A desktop robot arm has its driver board in a bay in the back of its base, and this part closes the bay but leaves the sockets usable. Heights are from the bench, and depths are behind the base's 37 mm wide back face: the bay's mouth runs from 10.3 to 52.7 mm up and is 33.4 mm wide, and 1.6 mm pilot holes, 5.5 mm deep, lie 8.4 mm each side of centre at 6 and 55.8 mm up. Seen from behind, a 9 mm square power socket sits 22.5 mm up and 5 mm right of centre and ends 6.5 mm behind the face, a USB-C socket sits at the same height 6.5 mm left and ends 5 mm behind it, with a cable grip of up to 12 mm high and 6.5 wide, and a bus socket stands 0.9 mm proud. Its lead leaves upward through a 10.2 mm wide slot in the middle of the back face, which runs from the bay to the base's top at 59 mm. The heads of the board's four screws, 4.5 mm wide, lie 14 mm each side of centre at 13 and 50 mm up and end 2 mm inside the face; 300 are needed a year, for dry rooms.

The sockets set the depth. I make the lid 5.4 mm deep, so the power socket ends 1.1 mm outside it and the USB socket 0.4 mm inside, and both plugs go fully home. The openings are 10 mm square for the power socket and 13 x 7 mm for the USB cable's grip.

It carries next to nothing, so it is a PLA print with a 1.6 mm back wall, laid on its outer face without supports. The hollow behind that wall is 3.8 mm deep and clears the bus socket.

Four tabs reach 1.6 mm into the bay with 0.2 mm of play, so the openings line up with the sockets before any screw is in. The ends above and below the hollow stay solid, which leaves 3.4 mm under the heads of four M2 x 8 screws and 4.6 mm of thread in the base.

The part in FreeCAD (millimetres):

```python
"""Driver lid.

The base's back face is at x = -45.6; x points forward, y to the left as seen from behind, and z up from the bench.
"""

import FreeCAD as App
import Part
from FreeCAD import Vector

SIDES = (1, -1)
FAR = 120  # a cut that runs right through
M2_CLEAR = 2.4
M2_BORE = 4.4
COVER_WALL = 1.6
COVER_LIP = 0.6
TOWER_Y = 18.5
TOWER_BACK = -45.6
BOARD_L = 42
BOARD_W = 33
BOARD_X = -39.5
BOARD_Z = 31.5
JACK_AT = (-9, -5)
JACK_SIZE = (9, 9, 11)
USB_AT = (-9, 6.5)
USB_WINDOW = (13, 7)
LID_X, LID_CREST, LID_Z, LID_SEAT = -51, 11, (2, 59), -49
LID_SCREW_Y, LID_SCREW_Z, LID_TAB, LID_TAB_Y = 8.4, (6, 55.8), 1.6, 7


def both_sides(half):
    """An outline that is symmetric about its first axis."""
    return [*half, *((u, -v) for u, v in reversed(half))]


def plan(outline, z0, z1):
    """An outline in x and y, extruded from z0 to z1."""
    points = [Vector(x, y, z0) for x, y in outline]
    return Part.Face(Part.makePolygon(points + points[:1])).extrude(Vector(0, 0, z1 - z0))


def block(x0, x1, y0, y1, z0, z1):
    corner = Vector(min(x0, x1), min(y0, y1), min(z0, z1))
    return Part.makeBox(abs(x1 - x0), abs(y1 - y0), abs(z1 - z0), corner)


def rounds(spots, d, start, end):
    """Holes or bosses of one diameter."""
    return [Part.makeCylinder(d / 2, abs(end - start), Vector(min(start, end), y, z), Vector(1, 0, 0)) for y, z in spots]


LID_SPOTS = [(s * LID_SCREW_Y, z) for s in SIDES for z in LID_SCREW_Z]

inside = BOARD_L / 2 - LID_TAB
lid = plan(both_sides([(TOWER_BACK, TOWER_Y), (TOWER_BACK - COVER_LIP, TOWER_Y), (LID_X, LID_CREST)]), *LID_Z)
lid = lid.cut(plan(both_sides([(TOWER_BACK, BOARD_W / 2 - 0.5), (LID_X + COVER_WALL, LID_CREST - 0.5)]), BOARD_Z - inside, BOARD_Z + inside))

tabs = []
for s in SIDES:  # four tabs that locate it in the bay
    for t in SIDES:
        tabs.append(block(TOWER_BACK, TOWER_BACK + LID_TAB, s * LID_TAB_Y, s * BOARD_W / 2, BOARD_Z + t * inside, BOARD_Z + t * BOARD_L / 2))
lid = lid.fuse(tabs).removeSplitter()

cuts = []
for (x, y), (length, width) in ((JACK_AT, [v + 1 for v in JACK_SIZE[:2]]), (USB_AT, USB_WINDOW)):
    cuts.append(block(BOARD_X - FAR, BOARD_X, y - width / 2, y + width / 2, BOARD_Z + x - length / 2, BOARD_Z + x + length / 2))
cuts += rounds(LID_SPOTS, M2_CLEAR, TOWER_BACK, LID_SEAT)
cuts += rounds(LID_SPOTS, M2_BORE, LID_SEAT, LID_X)

result = lid.cut(cuts).removeSplitter()
Part.show(result)
```
